Lab staff in gloves choose one of three optical filters with this knob on top of an instrument. 300 a year. Heights are from the top face of the detent ring under the knob.

- Effort: the detent and friction take 75 N mm; fingers should need less than 5 N.
- Detent ring: steel, 44 mm outside, 20 mm bore, 7 mm high at its rim. At assembly it is turned on the knob until it agrees with the filters, then bonded with retaining compound in a gap of 0.03 mm a side.
- Shaft: 7.96 mm, ending 12 mm up. From 1 mm upward it has a flat, 3.2 mm from the axis.
- Pointer: three marks on the roof, 45° apart, start 33 mm from the axis. The knob must show its setting on the side opposite the flat.
- Room: screw heads 28 mm from the axis rise 1.2 mm.
- The ring's edge should stay covered from above.
- Wiped with water and 70% ethanol.

At 48 mm across, the knob needs 75 / 24 = 3.1 N at its rim, and 3.7 N at the bottom of the flutes. It also clears the screw heads by 4 mm. It is turned from 6061 aluminium, fluted on the mill and anodised black.

Six flutes, 3.5 mm deep with a radius of 11 mm, give gloved fingers a hold. They reach in to 20.5 mm, inside the ring's 22 mm, so the lowest 4 mm stay round as a skirt that covers the ring.

Below the skirt, a 19.94 mm spigot centres the ring over 7 mm and leaves the gap for the compound. The ring can turn on it until it is bonded.

An M4 set screw presses on the shaft's flat, 5.5 mm up. Only the inner 10 mm of its hole are threaded; the outer 10 mm are drilled clear. The screw enters between two flutes. A drilled dot, 16 mm from the axis on the opposite side, is the pointer.

CAD program (FreeCAD, mm):

```python
"""Filter knob."""

import FreeCAD as App
import Part
from FreeCAD import Vector
from math import cos, pi, radians, sin, tan

KNOB_D, KNOB_HIGH, KNOB_BEVEL, SKIRT, FLUTES, FLUTE_R, FLUTE_DEEP, DOT_R = 48, 12.5, 0.8, 4, 6, 11, 3.5, 16
RING_HIGH = 7
RING_BORE = 20
DIMPLE = 0.85
BORE = 8
SET_SCREW_Z = 5.5
BOND_LINE = 0.06
UP = Vector(0, 0, 1)
REARWARD = Vector(-1, 0, 0)


def at(x, y, z, way=UP):
    """A place whose z axis points along way: the side of a screw's head."""
    return App.Placement(Vector(x, y, z), App.Rotation(UP, way))


SET_SCREW = at(-KNOB_D / 2, 0, SET_SCREW_Z, REARWARD)


def hole(place, d, depth):
    drill = Part.makeCylinder(d / 2, depth, Vector(0, 0, -depth))
    return drill.transformed(place.toMatrix())


def dimple(place):
    """Pit left by a drill's point."""
    point = Part.makeCone(0, DIMPLE * tan(radians(59)), DIMPLE, Vector(0, 0, -DIMPLE))
    return point.transformed(place.toMatrix())


def turned(points):
    """A solid of revolution about z from (radius, z) points."""
    corners = [Vector(x, 0, z) for x, z in points]
    face = Part.Face(Part.makePolygon(corners + corners[:1]))
    return face.revolve(Vector(0, 0, 0), UP, 360)


def flutes():
    away = KNOB_D / 2 - FLUTE_DEEP + FLUTE_R
    angles = [(2 * i + 1) * pi / FLUTES for i in range(FLUTES)]
    return [Part.makeCylinder(FLUTE_R, KNOB_HIGH, Vector(away * cos(a), away * sin(a), SKIRT)) for a in angles]


r, spigot = KNOB_D / 2, (RING_BORE - BOND_LINE) / 2
knob = turned([(BORE / 2, -RING_HIGH), (spigot - 0.5, -RING_HIGH), (spigot, 0.5 - RING_HIGH), (spigot, 0), (r, 0),
               (r, KNOB_HIGH - KNOB_BEVEL), (r - KNOB_BEVEL, KNOB_HIGH), (BORE / 2, KNOB_HIGH)])
for flute in flutes():
    knob = knob.cut(flute)
knob = knob.cut(dimple(at(DOT_R, 0, KNOB_HIGH)))
knob = knob.cut(hole(SET_SCREW, 4, r))
knob = knob.cut(hole(SET_SCREW, 4.2, 10))

result = knob.removeSplitter()
Part.show(result)
```
